The top cover of a solar panel washing robot closes the machine between two end plates whose inner faces stand 719 mm either side of mid-length. A bonded plate beneath takes the hose post's 57 N m, so the cover keeps out rain and wash water and holds its shape when lifted off. From the centre (x rearward, y along), it passes a 192 x 240 mm battery opening at y 194; M8 handle screws at x ±67.5, y ±690; a 26 mm post spigot at (52, -15) with four M4 screws on a 40 mm circle; three M4 hinge screws at x 0 and ±35, y 49; buttons of 19 mm at (68, -620) and 12 mm at (68, -656); and a 6.35 mm aerial socket at (52, -95). The brush hood stands 159 mm ahead of centre, and the track tops run 72 mm below the cover's flat. 400 are needed a year.

A long, light cover with many openings suits 2 mm 5052-H32 sheet, laser-cut, bent and powder-coated; the alloy takes the bends and the weather. The underside is masked from the powder where the plate is bonded, as glue on paint holds no better than the paint. Flat sheet 1.4 m long would flap, so each long edge rises into a rib 10 mm high and 39 mm wide, then turns down into a skirt. The shoulder between them has a 20 mm outside radius, which gives hands a round edge.

At 300 mm wide, the skirt stays 9 mm behind the hood. It ends 70 mm below the flat, 2 mm above the level of the track tops. The length is 1,437.2 mm, which leaves 0.4 mm at each end plate for cutting and bending scatter.

The battery opening has 8 mm corner radii. Holes for buttons and aerial are 0.15 to 0.2 mm over size, and screw holes have normal clearance. A coat 0.06 to 0.1 mm thick would narrow each hole by 0.12 to 0.2 mm, so those for buttons and aerial are plugged while the cover is coated. A fine line is scribed along the middle on both sides of the hatch.

The model, in FreeCAD:

```python
"""Deck."""

import math
import FreeCAD as App
import Part
from FreeCAD import Vector

LENGTH, WIDTH = 1450, 300
DECK_Z, SKIRT_Z = 156, 86  # heights over the glass
SHEET, BEND_R = 2, 2
RIB_H, RIB_FOOT, RIB_TOP, SHOULDER_R = 10, 111, 118, 20
END_T = 6
END_GAP = 0.4
SKIN = LENGTH / 2 - END_T
DECK_PATH = [(-WIDTH / 2, SKIRT_Z), (-WIDTH / 2, DECK_Z + RIB_H), (-RIB_TOP, DECK_Z + RIB_H), (-RIB_FOOT, DECK_Z)]
DECK_PATH += [(-x, z) for x, z in reversed(DECK_PATH)]
DECK_RADII = [SHOULDER_R - SHEET, *[BEND_R] * 4, SHOULDER_R - SHEET]
HANDLE_Y = 690
HANDLE_SPAN = 135
POWER_AT, STOP_AT, AERIAL_AT = (68, -620), (68, -656), (52, -95)
POWER_D = 19
STOP_D = 12
SMA_D = 6.35
SCRIBE = (0.4, 0.3)  # fine line along the deck's middle
CLEAR = {3: 3.4, 4: 4.5, 5: 5.5, 6: 6.6, 8: 9, 10: 11}  # ISO 273 medium
LID_L = 294
LID_Y = 183
OPENING_W, OPENING_L, OPENING_Y, OPENING_R = 192, 240, 194, 8
HINGE_Y = 34.5
HINGE_ROW = 14.5
HINGE_SCREWS = (-35, 0, 35)
SCRIBED = [(END_GAP - SKIN, LID_Y - LID_L / 2), (LID_Y + LID_L / 2, SKIN - END_GAP)]
POST_AT = (52, -15)
POST_PCD = 40
POST_PILOT = 26
POST_HOLE = POST_PILOT + 0.5
UP = Vector(0, 0, 1)
SIDES = (-1, 1)


def bolt_circle(d, count=4):
    return [(d / 2 * math.cos(a), d / 2 * math.sin(a)) for a in [math.tau * (k + 0.5) / count for k in range(count)]]


def beside(path, t):
    """The corners of the line that runs t to the right of path."""
    normals = [(b - a).normalize().cross(UP) for a, b in zip(path, path[1:])]
    return [p + (m + n) * (t / (1 + m.dot(n))) for p, m, n in zip(path, normals[:1] + normals, normals + normals[-1:])]


def turns_right(path):
    return [(b - a).cross(c - b).z < 0 for a, b, c in zip(path, path[1:], path[2:])]


def rounded(points, radii):
    """Face of a polygon with these corner radii; 0 keeps a corner sharp."""
    edges, ends = [], []
    for before, p, after, r in zip(points[-1:] + points, points, points[1:] + points[:1], radii):
        if r == 0:
            ends.append((p, p))
            continue
        u, v = (before - p).normalize(), (after - p).normalize()
        half = u.getAngle(v) / 2
        start, end = p + u * (r / math.tan(half)), p + v * (r / math.tan(half))
        middle = p + (u + v).normalize() * (r / math.sin(half) - r)
        edges.append(Part.Arc(start, middle, end).toShape())
        ends.append((start, end))
    for (_, a), (b, _) in zip(ends, ends[1:] + ends[:1]):
        edges.append(Part.LineSegment(a, b).toShape())
    return Part.Face(Part.Wire(Part.sortEdges(edges)[0]))


def bent(path, t, radii):
    """Section of a bent sheet that lies to the right of path, with these inside radii."""
    path = [Vector(x, y, 0) for x, y in path]
    back = beside(path, t)
    turns = turns_right(path)
    front_radii = [0, *[r + t * right for r, right in zip(radii, turns)], 0]
    back_radii = [0, *[r + t * (not right) for r, right in zip(radii, turns)], 0]
    return rounded(back + path[::-1], back_radii + front_radii[::-1])


def hole(at, d):
    return Part.makeCylinder(d / 2, SHEET + 2, Vector(*at, DECK_Z - SHEET - 1))


POST_PLATE_HOLES = [(POST_AT[0] + x, POST_AT[1] + y) for x, y in bolt_circle(POST_PCD)] + [(x, HINGE_Y + HINGE_ROW) for x in HINGE_SCREWS]

section = bent(DECK_PATH, SHEET, DECK_RADII).rotated(Vector(0, 0, 0), Vector(1, 0, 0), 90)
section.translate(Vector(0, END_GAP - SKIN, 0))
deck = section.extrude(Vector(0, 2 * (SKIN - END_GAP), 0))

opening = Part.makeBox(OPENING_W, OPENING_L, SHEET + 2, Vector(-OPENING_W / 2, OPENING_Y - OPENING_L / 2, DECK_Z - SHEET - 1))
opening = opening.makeFillet(OPENING_R, [e for e in opening.Edges if e.BoundBox.ZLength > SHEET])
cuts = [opening]
cuts += [hole((s * HANDLE_SPAN / 2, e * HANDLE_Y), CLEAR[8]) for s in SIDES for e in SIDES]
for at, d in ((POWER_AT, POWER_D + 0.2), (STOP_AT, STOP_D + 0.2), (AERIAL_AT, SMA_D + 0.15), (POST_AT, POST_HOLE)):
    cuts.append(hole(at, d))
cuts += [hole(at, CLEAR[4]) for at in POST_PLATE_HOLES]
for start, end in SCRIBED:
    cuts.append(Part.makeBox(SCRIBE[0], end - start, SCRIBE[1] + 1, Vector(-SCRIBE[0] / 2, start, DECK_Z - SCRIBE[1])))

result = deck.cut(cuts)
Part.show(result)
```
